Fence panels close the rear of a router's work cell. Each is a steel sheet held up by two of these parts, and bolted to the floor through a base plate.

1. The base plate's top is 20 mm over the floor. A cap's underside is at 2,318 mm. Both are level.
2. The sheet lies against one side of the part. The cap covers 70 mm of depth behind the sheet.
3. The parts stand 509 mm either side of the panel's middle; the sheet's edge is at 539 mm.
4. Somebody may push the panel with 500 N, 1.5 m over the floor, from either side. Assume one part takes it all.
5. The year's need is 96.

The push bends the post square to the sheet, so the section should be deep that way. A 70 x 30 x 2 mm hollow section in S235 fills the 70 mm under the cap and needs only 30 mm along the panel.

At the base plate the moment is 500 N x 1,480 mm. With a section modulus of 6,350 mm³ that makes 117 MPa, half of the steel's yield. Turned the other way, the same tube would see 189 MPa.

Both ends meet level plates, so the tube is sawn square at 2,318 - 20 = 2,298 mm, with no other work. The flat 30 mm side gives the sheet a broad face to be welded to, and its outer edge stays 15 mm inside the sheet's edge.

The model, in CadQuery:

```python
"""Rear guard post. Its lower end, at z = 0, stands on the base plate, 20 mm over the floor."""

import cadquery as cq

SKIN = 2
DOOR_H = 2320
DOOR_T = 72
DOOR_BAR = 20
STILE_W = 30


def box_tube(w, h, wall, length):
    """Hollow section along Z."""
    bore = (
        cq.Workplane("XY")
        .rect(w - 2 * wall, h - 2 * wall)
        .extrude(length)
        .edges("|Z")
        .fillet(wall)
    )
    return (
        cq.Workplane("XY")
        .rect(w, h)
        .extrude(length)
        .edges("|Z")
        .fillet(2 * wall)
        .cut(bore)
    )


post = box_tube(DOOR_T - SKIN, STILE_W, SKIN, DOOR_H - DOOR_BAR - SKIN)

result = post
```
